- Front of a solar inverter's grid plug (230 V, 8.7 A, IP67). It holds three contacts and latches into a trunk tap.
- Origin: centre of the shoulder's front face; z forward, y along the oval.
- Tap: takes an oval nose 26.5 x 16 mm, 16 long. Its sealing collar fits between ovals of 23.5 x 13 and 20.9 x 10.4, down to z = 8.
- Two hooks enter at y = ±15, each needing 5.4 x 3.2 mm, and catch sideways behind z = 6.5. They share the 100 N cord pull.
- 3 mm pins at (x, y) = (0.8, ±6.4) and (-1.5, 0).
- Contacts: flange 5.2 mm, seated at z = 0; shank 4.3 x 3.2 long; fingers 4.15 when spread, ending at z = 12.
- Shell, flame-retardant polycarbonate: rim 22 x 36.5, corners R8, at z = -1.5, opening 19 x 33.5. A contact retainer fills it behind z = -2.5.
- Outdoors, -40 to 65 °C. 200,000 a year.

Nose, latch and contact carrier must line up with one tap, so they are one moulding. PC V0 resists burning, and it can be welded ultrasonically to the shell of the same plastic.

- **Nose:** a shroud round the carrier, with a 1.3 mm gap for the tap's collar. The carrier's face lies 1.5 mm behind the rim and the contacts 2.5 mm deeper, out of a finger's reach.
- **Latch:** a tunnel above and below, with side windows up to z = 6.5 where the hooks catch. If a tunnel's outer strip carried its 50 N alone, it would see 50 / 11.2 = 4.5 MPa.
- **Contacts:** wells of 5.4 mm sink the flanges, and the shanks are pressed in by 0.035 mm on average. In front, the bores open to at least 4.56 mm, so the fingers can spread.
- **Even walls:** solid plastic would sink and pull the bores out of place. The back is cored out round three 7.6 mm towers, up to a 1.5 mm web, and the carrier has four blind holes.
- **Lip:** 1 mm deep with 0.2 mm of play, it centres the head in the shell.

The model, in build123d:

```python
"""AC plug head. Here z counts from the back of the plug's cable nut: the shoulder's front face, the brief's z = 0, lies at z = 58.5."""

from collections import namedtuple
from math import radians, tan
from build123d import *

SIDES = (-1, 1)
DRAFT = 1.5
BORE_DRAFT = 0.6
MOAT_DRAFT = 1
Contact = namedtuple("Contact", "d length shank flange crimp crimp_bore pin mouth relief depth", defaults=(0, 0, 0, 0))
NOOK = 0.4
SHANK_LENGTH = 3.2
FIT = 0.2
PRESS = 0.035  # of the plain shank; its knurl stands 0.1 prouder and is not drawn
PLUG_BAND = 1.5
PLUG_SHOULDER = 58.5
PLUG_LENGTH = 74.5
PLUG_SECTION = (22, 36.5, 8)
NOSE_WIDTH, NOSE_HIGH, NOSE_WALL, NOSE_GAP, NOSE_RECESS = 16, 26.5, 1.5, 1.3, 1.5
TUNNEL_WIDTH, TUNNEL_SPAN, TUNNEL_WALL, TUNNEL_HIGH, TUNNEL_WINDOW = 8.5, 36.3, 1.55, 3.2, 6.5
TUNNELS = [(0, side * (TUNNEL_SPAN / 2 - TUNNEL_WALL - TUNNEL_HIGH / 2)) for side in SIDES]
AC_POLES = {"L": (0.8, -6.4), "N": (0.8, 6.4), "PE": (-1.5, 0)}
AC_CORINGS, AC_CORING_D, AC_MOUTH = [(x, side * y) for x, y in ((2.7, 2), (-3, 4.2)) for side in SIDES], 1.9, 4.8
PLUG_STEP = 1.5
PLUG_LIP = 1
AC_SEAT = 58.5
NOSE_WEB = 65
TOWER_D = 7.6
PLUG_SEAM = PLUG_SHOULDER - PLUG_BAND
HEAD_BACK = PLUG_SEAM - PLUG_LIP
AC_SOCKET = Contact(d=4, length=12, shank=4.3, flange=5.2, crimp=3, crimp_bore=1.9, pin=3, mouth=2.85, relief=7, depth=8.5)


def lean(length, angle=DRAFT):
    return length * tan(radians(angle))


def taper(length, angle=BORE_DRAFT):
    """What a drafted diameter gains over that length."""
    return 2 * lean(length, angle)


def rounded(*corners):
    """A polygon; a corner's third number is its radius."""
    with BuildSketch() as outline:
        Polygon(*[corner[:2] for corner in corners], align=None)
        for u, v, *radius in corners:
            if any(radius):
                fillet(outline.vertices().sort_by_distance((u, v, 0))[0], *radius)
    return outline.sketch


def turned(*profile):
    """A body of revolution about z, from corners (diameter, z) or (diameter, z, radius)."""
    with BuildPart() as body:
        with BuildSketch(Plane.XZ):
            add(rounded(*[(d / 2, *rest) for d, *rest in profile]))
        revolve(axis=Axis.Z)
    return body.part


def plug_section(z, inset):
    width, high, corner = PLUG_SECTION
    with BuildSketch(Plane.XY.offset(z)) as outline:
        RectangleRounded(width - 2 * inset, high - 2 * inset, corner - inset)
    return outline.sketch


def nose_outline(z, inset):
    with BuildSketch(Plane.XY.offset(z)) as outline:
        SlotOverall(NOSE_HIGH - 2 * inset, NOSE_WIDTH - 2 * inset, rotation=90)
    return outline.sketch


def moat(outline, island, length):
    """A drafted pocket round an island, from its blended floor along z."""
    with BuildPart() as pocket:
        extrude(outline, length, taper=-MOAT_DRAFT)
        extrude(island, length, taper=BORE_DRAFT, mode=Mode.SUBTRACT)
        fillet(pocket.faces().sort_by(Axis.Z)[0].edges(), NOOK)
    return pocket.part


def tunnel_windows(side):
    with BuildPart() as windows:
        with BuildSketch(Plane.YZ):
            with Locations(*[(y, PLUG_SHOULDER + TUNNEL_WINDOW / 2) for _, y in TUNNELS]):
                Rectangle(TUNNEL_HIGH - FIT, TUNNEL_WINDOW)
        extrude(amount=side * 2 * NOSE_WIDTH, taper=-BORE_DRAFT)
    return windows.part


floor, face, length, shank = NOSE_WEB + NOSE_WALL, PLUG_LENGTH - NOSE_RECESS, PLUG_LENGTH - PLUG_SHOULDER, AC_SEAT + SHANK_LENGTH
with BuildPart() as head:
    # Shoulder plate, with the lip that locates it in the shell
    extrude(plug_section(HEAD_BACK, PLUG_STEP + FIT), PLUG_LIP)
    extrude(plug_section(PLUG_SEAM, 0), PLUG_BAND)
    # The nose has a latch tunnel above and below, open at the sides where the mate's hooks catch
    with BuildSketch(Plane.XY.offset(PLUG_SHOULDER)) as outline:
        SlotOverall(NOSE_HIGH, NOSE_WIDTH, rotation=90)
        Rectangle(TUNNEL_WIDTH, TUNNEL_SPAN)
        fillet(outline.vertices().filter_by(lambda corner: abs(corner.X) < NOSE_WIDTH / 3), 1.2)
    extrude(amount=length, taper=BORE_DRAFT)
    with BuildSketch(Plane.XY.offset(PLUG_SHOULDER)):
        with Locations(*TUNNELS):
            RectangleRounded(TUNNEL_WIDTH - 2 * TUNNEL_WALL, TUNNEL_HIGH, NOOK)
    extrude(amount=length, taper=-BORE_DRAFT, mode=Mode.SUBTRACT)
    add([tunnel_windows(side) for side in SIDES], mode=Mode.SUBTRACT)
    # It is a shroud round the contact carrier; the mate's sealing collar enters the gap
    add(moat(nose_outline(floor, NOSE_WALL), nose_outline(floor, NOSE_WALL + NOSE_GAP), PLUG_LENGTH - floor), mode=Mode.SUBTRACT)
    extrude(nose_outline(face, NOSE_WALL + NOSE_GAP), NOSE_RECESS, mode=Mode.SUBTRACT)
    # Behind a web it is cored out round three towers
    web = Plane.XY.offset(NOSE_WEB)
    with BuildSketch(web, mode=Mode.PRIVATE) as towers:
        with Locations(*AC_POLES.values()):
            Circle(TOWER_D / 2)
        fillet(towers.vertices(), 2 * NOOK)
    add(moat(nose_outline(NOSE_WEB, NOSE_WALL), towers.sketch, NOSE_WEB - HEAD_BACK).mirror(web), mode=Mode.SUBTRACT)
    # Three contact bores, in which the flanges lie sunk, and four corings between them
    well, seat = AC_SOCKET.flange + FIT, AC_SOCKET.shank - PRESS
    bore = turned((0, HEAD_BACK), (well + taper(AC_SEAT - HEAD_BACK), HEAD_BACK), (well, AC_SEAT, NOOK), (seat + lean(SHANK_LENGTH, BORE_DRAFT), AC_SEAT),
                  (seat - lean(SHANK_LENGTH, BORE_DRAFT), shank), (AC_MOUTH - taper(face - shank), shank + NOOK), (AC_MOUTH, face), (0, face))
    with Locations(*AC_POLES.values()):
        add(bore, mode=Mode.SUBTRACT)
    with Locations(*AC_CORINGS):
        add(turned((0, floor), (AC_CORING_D - taper(face - floor), floor, NOOK), (AC_CORING_D, face), (0, face)), mode=Mode.SUBTRACT)

result = head.part
```
